To lower a hydraulic stacker, a pin is pushed into the valve block, where it opens two valves in turn. Depths are from the block's outer face.

- Guide bore: 8 mm, reamed, 21 mm deep. It enters an oil passage of 10.5 mm diameter, centred at 21 mm, which leads to the unpressurised reservoir.
- Beyond lies a 4.5 mm bore with a 6 mm ball behind it, its near side at 31 mm. Returning oil, 4.5 l/min, flows through this bore past the pin.
- At rest the pin stops 2.6 mm short of the ball. Its full travel is 7 mm.
- Resistance: up to 680 N.
- A return spring, 12 mm outside and 20 mm long at rest, stands on the block's face and pushes the pin out. A screw presses on the pin's outer end.
- No oil may leak out along the pin.
- 2,000 a year.

From spring to tip the pin is 20 + 28.4 = 48.4 mm long under its head. The head is 13 mm wide and 3 mm thick, and covers the spring.

The shank is 7.95 mm for the reamed bore. Its groove, 5.6 mm in diameter, takes a 1.5 mm O-ring and squeezes it by a fifth. It lies 24 to 26.1 mm under the head, so even at full travel the ring stays about 2.6 mm short of the oil passage and isn't cut on its edge.

The shank steps down through 5 mm to a 3 mm nose. In the 4.5 mm bore that leaves 8.8 mm² for the oil; a 4 mm nose would leave only 3.3 mm². At 680 N the nose sees 96 MPa. I use 42CrMo4, as the tip and head are pressed at small contacts. All of it is turned from bar and blackened.

The model, in FreeCAD:

```python
"""Release pin. The origin is under the head."""

from math import sqrt

import FreeCAD as App
import Part
from FreeCAD import Vector

TANK_Y = 24
INLET_Y = 13
INLET_D = 4.5
INLET_BALL_D = 6
INLET_BALL_Y = INLET_Y - sqrt(INLET_BALL_D**2 - INLET_D**2) / 2
PIN_GAP = 2.6
RELEASE_PIN_D = 8
RELEASE_NOSE_D = 3
RELEASE_HEAD_Y = 65
RELEASE_HEAD_T = 3
RELEASE_GROOVE = (24, 26.1)
RELEASE_TIP_Y = INLET_BALL_Y + INLET_BALL_D / 2 + PIN_GAP

collar_end = RELEASE_GROOVE[1] + 5
shank_end = RELEASE_HEAD_Y - TANK_Y - 6
nose_end = RELEASE_HEAD_Y - RELEASE_TIP_Y


def cylinder(d, z0, z1):
    return Part.makeCylinder(d / 2, z1 - z0, Vector(0, 0, z0))


head = cylinder(13, -RELEASE_HEAD_T, 0)
pin = cylinder(RELEASE_PIN_D - 0.05, 0, RELEASE_GROOVE[0])
groove = cylinder(RELEASE_PIN_D - 2.4, *RELEASE_GROOVE)
collar = cylinder(RELEASE_PIN_D - 0.05, RELEASE_GROOVE[1], collar_end)
collar = collar.makeChamfer(
    0.5, [e for e in collar.Edges if e.BoundBox.ZMin > collar_end - 0.1]
)
shank = cylinder(INLET_D + 0.5, collar_end, shank_end)
nose = cylinder(RELEASE_NOSE_D, shank_end, nose_end)

result = head.multiFuse([pin, groove, collar, shank, nose])
Part.show(result)
```
